Design the driven half-shaft of a cable drum, 300 a year. Distances run outward from the drum flange's outer face. The flange has a 30.3 mm centre hole, 3 mm deep, and four M4 nuts on a 42 mm circle. A 6004 bearing's inner ring (20 x 12 mm) lies from 19.4 to 31.4 mm, then a loose spacer, and two belt pulleys of 20 mm bore from 37.9 to 65.4 mm with 6 mm keyways; the first, 18.5 mm long, takes the drive. The shaft passes a 23 mm hole in a guard at 72.4 to 74 mm. A removable hand crank, 6.35 mm thick, seats at 77.4 mm and is held by an M6 screw, 18 mm long under its head. The drive's brake loads the shaft with 23 N m. A wet, dirty cable drips nearby.

A wet cable rules out plain steel, and the long turned shape asks for something that cuts well, so it is 303 stainless, turned from bar with key seat and flats milled after.

A spigot of 30 mm centres it in the flange, and a foot 56 mm across and 5 thick takes the four screws. A 24 mm shoulder stops the bearing at 19.4 mm. From there it is 19.99 mm to the end, so bearing, spacer and pulleys all slide on from outside, and a circlip groove at 65.5 mm keeps them.

One 6 x 6 x 25 key serves both pulleys. The first bears on about 14.5 x 2.5 mm of it: 2,300 N / 36.3 mm² = 63 MPa. A 14 mm bore, 32 deep, takes weight out of the thick end; the 3 mm wall under the bearing sees 23 N m / 1,194 mm³ = 19 MPa.

Two flats 14 mm apart take the crank's torque. The shaft ends 0.3 mm below the crank's face, so the screw clamps it.

The model, in CadQuery:

```python
"""Far stub. z from the far flange. It carries both pulleys, and ends in two flats for the crank."""

import cadquery as cq

PITCH = {1.6: 0.35, 2: 0.4, 2.5: 0.45, 3: 0.5, 4: 0.7, 5: 0.8, 6: 1.0, 8: 1.25}
TAP_DRILL = {1.6: 1.25, 2: 1.6, 2.5: 2.05, 3: 2.5, 4: 3.3, 5: 4.2, 6: 5.0, 8: 6.8}
CLEAR = {1.6: 1.8, 2: 2.4, 2.5: 2.9, 3: 3.4, 4: 4.5, 5: 5.5, 6: 6.6}
SLIP = 0.01  # of each bearing one ring is pressed, and the other slides on or in with this play
LEAD = 0.4  # lead-in of bores and shaft ends
T30 = 3.04
T48 = 4.76
SPAN = 271
FAR_Y = T48 + SPAN
OUTSIDE = FAR_Y + T48  # outer face of the frame plate that carries this shaft's bearing
DRUM_Y = 50
CORE_L = 202
DRUM_FAR = DRUM_Y + 2 * T30 + CORE_L
STUB_D, STUB_T, STUB_PILOT, STUB_CIRCLE, STUB_SHOULDER = 56, 5, 30, 42, 24
BLOCK_SPIGOT = 3
PULLEY_END = OUTSIDE + 43
GUARD_POST_L = 50
CRANK_T = 6.35
CRANK_Y = OUTSIDE + GUARD_POST_L + 5


def cylinder(d, z0, z1):
    return cq.Workplane("XY", origin=(0, 0, z0)).circle(d / 2).extrude(z1 - z0)


def hole(*rows):
    """A hole of rows (diameter, depth) below z = 0, ending in the drill's point."""
    points, top = [(0, 0)], 0
    for d, depth in rows:
        points += [(d / 2, -top), (d / 2, -depth)]
        top = depth
    points.append((0, -top - 0.3 * d))
    return cq.Workplane("XZ").polyline(points).close().revolve(360, (0, 0, 0), (0, 1, 0))


def tapped(d, depth):
    return hole((d, depth), (TAP_DRILL[d], depth + 3 * PITCH[d]))


DRUM_KEY, DRUM_KEY_FLOOR, DRUM_CLIP = (OUTSIDE + 29 - DRUM_FAR, 25), 6.5, PULLEY_END + 0.1 - DRUM_FAR
CRANK_FLAT = 7
FAR_STUB_THREAD = 19.5
FAR_STUB_BORE = (14, 32)

bearing, crank = OUTSIDE - BLOCK_SPIGOT - DRUM_FAR, CRANK_Y - DRUM_FAR
end = crank + CRANK_T - 0.3

# turned outside
pilot = cylinder(STUB_PILOT, -3, 0).faces("<Z").chamfer(LEAD)
flange = cylinder(STUB_D, 0, STUB_T).edges("%CIRCLE").chamfer(LEAD)
shoulder = cylinder(STUB_SHOULDER, STUB_T, bearing).faces(">Z").chamfer(LEAD)
shaft = cylinder(20 - SLIP, bearing, end).faces(">Z").chamfer(LEAD)
stub = flange.union(pilot).union(shoulder).union(shaft)

# clip groove
stub = stub.cut(cq.Workplane("XY", origin=(0, 0, DRUM_CLIP)).circle(21 / 2).circle(19 / 2).extrude(1.3))

# keyseat
middle, length = DRUM_KEY
stub = stub.cut(cq.Workplane("YZ", origin=(DRUM_KEY_FLOOR, 0, middle)).slot2D(length, 6, 90).extrude(4))

# flats for the crank
for s in (-1, 1):
    stub = stub.cut(
        cq.Workplane("XY", origin=(0, s * (CRANK_FLAT + 11) / 2, crank))
        .rect(22, 11 - CRANK_FLAT)
        .extrude(CRANK_T)
    )

stub = stub.cut(tapped(6, FAR_STUB_THREAD).translate((0, 0, end)))
stub = stub.cut(hole(FAR_STUB_BORE).rotate((0, 0, 0), (1, 0, 0), 180).translate((0, 0, -3)))  # to lighten it

# flange screws
stub = stub.cut(
    cq.Workplane("XY", origin=(0, 0, -1))
    .polarArray(STUB_CIRCLE / 2, 45, 360, 4)
    .circle(CLEAR[4] / 2)
    .extrude(STUB_T + 2)
)

result = stub
```
